An underwater vehicle's flooded tail has to be located and held on the end of its welded aluminium pressure bay. Measure from the hull axis at the bay's outer end face: the end wall (6061) reaches radius 120.4 mm and the tub wall round it 130 mm, both flush. The tail skin slides over the wanted part with an inner land of radius 125.05 mm, 20 mm long, reaching 78° to each side of the keel. Three countersunk M4 x 16 screws come in radially from radius 130, 8 mm aft of the face, at the keel and 30° to each side. Ballast plates inside reach radius 110. Two zinc anodes, 24 mm across and 5 mm thick, lie on the end wall 31.5° to each side of the keel and reach radius 111.6. A tail full of water weighs about 200 N; side rails at axis height keep it from tipping. It lives in the sea, and two are needed a year.

The part is a locating step for the tail and a nut for three screws. I make it an arc of 6061, the end wall's own alloy, so it can be welded on. It is laser-cut from 15.88 mm plate, which puts the screws at mid-thickness.

The outer radius of 124.7 leaves the skin 0.35 mm of play. A radius of 125 would leave 0.05 mm, which is too little: a laser-cut edge in plate this thick strays by 0.2 mm or more, and the weld and the printed skin add their own errors, so the tail might not slide on. Any spot that still binds after welding is dressed off. The inner radius of 114 gives the arc 6.4 mm of footing on the end wall and keeps 4 mm to the ballast for a seam. It also lets the screws, whose tips end at radius 114, use the full 10.7 mm of thread. The anodes leave the seam only 2.4 mm, so it stops for 20 mm at each of them. The screws stand upright or 30° off it, so the tail hangs on them mainly in tension: the keel's takes 200 / (1 + 2 cos² 30°) = 80 N and the others 69 N each, which is small for M4.

The arc spans the same 78° to each side as the land. It covers the joint between end wall and tub, so that seam is welded and dressed flush first. The radial threads are tapped after welding, when heat can no longer pull them out of place.

The part in OpenSCAD (millimetres):

```openscad
// Tail ring. Lies flat on z = 0, the hull's axis at the origin.

$fn = 96;

LAP = 16;  // the tail laps over the ring by this much; the screws sit halfway
LAP_ANGLES = [-30, 0, 30];  // screws, from the keel
// the tail's land, of radius 125.05, has 0.35 of play
RING_R = 114;
RING_OUT = 124.7;
RING_ANGLE = 78;
RING_T = 15.88;

module ring() {
    difference() {
        rotate([0, 0, -90 - RING_ANGLE])
            rotate_extrude(angle = 2 * RING_ANGLE, $fn = 360)
                translate([RING_R, 0])
                    square([RING_OUT - RING_R, RING_T]);
        for (angle = LAP_ANGLES)
            rotate([0, 0, angle - 90])
                translate([RING_R - 1, 0, LAP / 2])
                    rotate([0, 90, 0])
                        cylinder(d = 4, h = RING_OUT - RING_R + 2);
    }
}

ring();
```
